This is the flat top that carries a removable bottle tray on a moving carriage. The tray's floor is 304.4 mm wide and 305 mm deep, carries up to 5 kg of bottles, and must lie flat on it.

Measure from the table's centre, x to the right and y to the rear. The carriage below offers four M5 threads at x ±30, y ±50, each under a 10 mm round spacer. Two locating cones with 7.95 mm spigots stand at x -98 and x 90, both at y -10, and are clamped from below. Two side stops hang under the right edge on M5 screws at x 144.5, y ±140.5, with their faces at x 152.5. Filling product will be spilled on it and wiped off. Forty a year are wanted.

The tray's floor and the side stops set the outline, 305 mm square. PVC sheet shrugs off spills and routes quickly on a vacuum bed.

Thickness follows from the overhang. The load reaches 122.5 mm past the outer screws at x = 30, where about 20 N of the 50 N lies. Treated as a full-width strip of 6 mm sheet with a modulus of 3,000 MPa, the edge sags 20 x 122.5³ / (8 x 3,000 x 5,490) = 0.28 mm. The screws hold only at points, so the corners will sag more, and a load set down on one corner has to be tested.

Nothing may stand proud under the tray. The six screw holes are counterbored 2 mm deep for low heads of 1.6 mm, which leaves 4 mm of sheet under each head. The cones get plain 8 mm holes, a close fit on their spigots. Every cut is made from the top, so the sheet is clamped once.

The model, in FreeCAD:

```python
"""Table."""

import FreeCAD as App
import Part
from FreeCAD import Vector

M5_CLEAR = 5.5
END_CBORE_D = 10
PLATE_TAP_X = 30
PLATE_TAP_Y = 50
PLATE_TAPS = [(sx * PLATE_TAP_X, sy * PLATE_TAP_Y) for sx in (-1, 1) for sy in (-1, 1)]
TABLE, TABLE_T, TABLE_CBORE = 305, 6, 2
TRAY_Y = -10
PITCH_X = 47
GRID_X = -4
STOP_Y = TABLE / 2 - 12
LOCATOR_SEAT = 8
LOCATORS = [(GRID_X + s * 2 * PITCH_X, TRAY_Y) for s in (-1, 1)]
ANGLE_T = 3
ANGLE_HOLE_OUT = 11
TABLE_STOP_HOLES = [(TABLE / 2 + ANGLE_T - ANGLE_HOLE_OUT, s * STOP_Y) for s in (-1, 1)]

table = Part.makeBox(TABLE, TABLE, TABLE_T, Vector(-TABLE / 2, -TABLE / 2, 0))
for x, y in PLATE_TAPS + TABLE_STOP_HOLES:
    table = table.cut(Part.makeCylinder(M5_CLEAR / 2, TABLE_T + 2, Vector(x, y, -1)))
    table = table.cut(Part.makeCylinder(END_CBORE_D / 2, TABLE_CBORE + 1, Vector(x, y, TABLE_T - TABLE_CBORE)))
for x, y in LOCATORS:
    table = table.cut(Part.makeCylinder(LOCATOR_SEAT / 2, TABLE_T + 2, Vector(x, y, -1)))

result = table
Part.show(result)
```
